Air and mains both enter a control box through its back panel. The panel fits between floor and lid, 66 mm apart, and across the ends of two walls 128 mm apart outside, which take an M5 screw at ±58 mm at mid-height. Inside, 21 mm left of the middle, sits a 60 mm fan with M4 holes on a 50 mm square and a 29 mm hub; it draws 14 m³/h in from outside. A C14 inlet lies 33 mm to the right, its body 27.1 mm high and 31.6 wide, with M3 screws 20 mm above and below. Fingers must not reach the blades. One per box, 300 boxes a year.

A separate wire guard would be one more part, so I rout the grille into the panel itself, from 12 mm PVC. A 56 mm recess, 8 mm deep from inside, leaves a 4 mm skin with 37 holes of 6.5 mm, too small for a finger. The recess also stands the grille off the fan's hub, so air from the middle holes can spread out to the blades.

The holes add up to 1,230 mm², and 14 m³/h passes them at about 3 m/s. They lie in rings 8 mm apart, which leaves 1.5 mm of plastic between neighbours.

The inlet's opening is 32 x 27.5 mm with 3.5 mm corners, as the cutter leaves them. Fan and inlet screw into threads tapped right through the plate, so no nuts are needed. Two 5.5 mm holes take the wall screws.

The model, in FreeCAD:

```python
"""Box rear. The face at z = THIN_PLATE looks inward; the grille stands off the fan's hub.

x runs from the panel's middle to the right, seen from inside; y is the height above the bench, with the panel's lower edge at 10 and its mid-height at 43.
"""

import math

import FreeCAD as App
import Part
from FreeCAD import Vector

SIDES = (-1, 1)
THIN_PLATE = 12
INSIDE_R = 3.5  # left by the 6 mm router bit
CLEAR = {3: 3.4, 4: 4.5, 5: 5.5, 6: 6.6, 8: 9, 10: 10.2}
BOX_FOOT_H = 6
FLOOR_T = 4
WALL_X = 58
WALL_H = 66
WALL_OUT = WALL_X + THIN_PLATE / 2
FLOOR_Z = BOX_FOOT_H + FLOOR_T
BOX_MID = FLOOR_Z + WALL_H / 2
VENT_D, VENT_PITCH, GRILLE_RINGS, GRILLE_D, GRILLE_T = 6.5, 8, 3, 56, 4
FAN_X = -21
FAN_HOLES = 50
INLET_X, INLET_CUT, INLET_SCREW = 33, (27.5, 32), 20  # IEC C14 with fuse


def grid(pitch_x, pitch_y, x=0, y=0):
    return [(x + a * pitch_x / 2, y + b * pitch_y / 2) for a in SIDES for b in SIDES]


def on(z, spots):
    return [(x, y, z) for x, y in spots]


def drill(shape, points, d, depth):
    return shape.cut([Part.makeCylinder(d / 2, depth, Vector(*p), Vector(0, 0, -1)) for p in points])


def tap_through(shape, points, m, depth):
    return drill(shape, points, m, depth)


FAN_SCREWS = grid(FAN_HOLES, FAN_HOLES, FAN_X, BOX_MID)

panel = Part.makeBox(2 * WALL_OUT, WALL_H, THIN_PLATE, Vector(-WALL_OUT, FLOOR_Z, 0))
panel = drill(panel, [(s * WALL_X, BOX_MID, THIN_PLATE) for s in SIDES], CLEAR[5], THIN_PLATE)

inlet_h, inlet_w = INLET_CUT
inlet = Part.makeBox(inlet_w, inlet_h, THIN_PLATE, Vector(INLET_X - inlet_w / 2, BOX_MID - inlet_h / 2, 0))
inlet = inlet.makeFillet(INSIDE_R, [e for e in inlet.Edges if e.BoundBox.ZLength > THIN_PLATE / 2])
panel = panel.cut(inlet)
panel = tap_through(panel, [(INLET_X, BOX_MID + s * INLET_SCREW, THIN_PLATE) for s in SIDES], 3, THIN_PLATE)

panel = tap_through(panel, on(THIN_PLATE, FAN_SCREWS), 4, THIN_PLATE)
panel = drill(panel, [(FAN_X, BOX_MID, THIN_PLATE)], GRILLE_D, THIN_PLATE - GRILLE_T)
vents = []
for ring in range(GRILLE_RINGS + 1):
    count = 6 * ring or 1
    for i in range(count):
        angle = 2 * math.pi * i / count
        vents.append((
            FAN_X + ring * VENT_PITCH * math.cos(angle),
            BOX_MID + ring * VENT_PITCH * math.sin(angle),
        ))
panel = drill(panel, on(GRILLE_T, vents), VENT_D, GRILLE_T)

result = panel
Part.show(result)
```
